1. Job: hold a fibre plug in an optical module's port against 40 N on the cable, and let it snap in.
2. Datum, mm: x rearwards from the plane where the fibres meet, y from the port's centre line.
3. Plug: flanks 9.6 apart, with recesses 8.6 apart to catch at x -8.0. Its own locking sleeve, 10.85 inside, then slides over the catches.
4. Port body: back face at x 1.1, to bear on; behind it a neck of 7.9×4.1. Slots 2.7 high, open outwards from y ±4.2, run forward from the back face.
5. Housing: about 12.9 wide beside the port body as far back as x -1, then narrowing to 12.2. Behind the back face there is room 10.5×6.6 as far as x 3.1, where a gasket starts. Pockets 2.7 high give the arms' roots more width there: 12.2 to x 1.45, then sloping in to 10 at x 2.65.
6. Case -40 to 85 °C; 200,000 a year.

The arms must bend at every plugging, yet carry 20 N each. Glass-filled PBT does both at room temperature but is too weak at 85 °C, so the latch is of glass-filled PEI. Moulded lying flat, the latch needs no slides for the hooks.

Each arm is 2.5 mm high and 1.15 mm thick, thinning to 0.55 mm at the hook so that the plug's sleeve passes over its 10.7 mm span. The plug spreads each hook by 0.5 mm. Taken as an even beam, the strain is 1.5 x 1.15 x 0.5/8.2² = 1.3%. PEI with 30% glass breaks at about 2%, so this needs a cycle test.

The thin section sees 20/(0.55 x 2.5) = 15 MPa in tension. The hook's offset adds about 83 MPa of bending, with the plug's sleeve keeping the 45° catches shut. Together that is about 100 MPa. PBT with 30% glass bears 130 MPa at room temperature but only about 75 MPa at 85 °C, so in a hot module it would fall short of the 40 N by about a quarter. PEI with 30% glass keeps about 120 MPa at 85 °C. That is still near enough to need a pull test at that heat. PEI costs several times as much as PBT, which matters little at 0.17 g a latch, and needs a mould at about 150 °C.

A closed yoke, 10 x 6.2 mm and 2 mm deep, joins the arms round the neck. It slides on from behind, and cable pull presses it against the port body.

The part in CadQuery (millimetres):

```python
"""Port latch. Two arms that catch the MPO plug's flanks, on a closed yoke that bears on the receptacle's back."""
# Material: PEI with 30% glass; PBT is too weak for the cable's pull at 85 C

import cadquery as cq

PLAY = 0.1
MPO_W = 9.6
CATCH_X, CATCH_GAP, LATCH_L, LATCH_H, LATCH_T = -8.0, 8.6, 9.5, 2.5, 1.15
HOOK_SPAN, HOOK_L, HOOK_R = 10.7, 2.5, 0.17  # the plug's locking sleeve, 10.85 inside, slides over the hooks
WALL_X0 = 0.3
WALL_X1 = 1.1
NECK_W = 7.9
NECK_H = 4.1
KNEE_X, YOKE_X, YOKE_W, YOKE_H = 2.3, 3.1, 10.0, 6.2

inner, hook, outer = MPO_W / 2, CATCH_GAP / 2, MPO_W / 2 + LATCH_T

arm = (
    cq.Workplane("XY")
    .polyline([
        (KNEE_X, hook), (KNEE_X, YOKE_W / 2), (WALL_X1 + 0.2, outer), (CATCH_X / 2, outer), (HOOK_L - LATCH_L, HOOK_SPAN / 2),
        (-LATCH_L, HOOK_SPAN / 2), (CATCH_X - 0.3, hook), (CATCH_X, hook), (CATCH_X + inner - hook, inner),
        (WALL_X0 - PLAY, inner), (WALL_X1, hook),
    ])
    .close()
    .extrude(LATCH_H / 2, both=True)
    .edges("|Z").edges("<X").fillet(HOOK_R)
)

yoke = (
    cq.Workplane("YZ", origin=(WALL_X1, 0, 0))
    .rect(YOKE_W, YOKE_H)
    .extrude(YOKE_X - WALL_X1)
)

neck = (
    cq.Workplane("YZ", origin=(WALL_X1, 0, 0))
    .rect(NECK_W + PLAY, NECK_H + PLAY)
    .extrude(YOKE_X)
    .edges("|X").fillet(0.6)
)

result = yoke.union(arm).union(arm.mirror("XZ")).cut(neck)
```
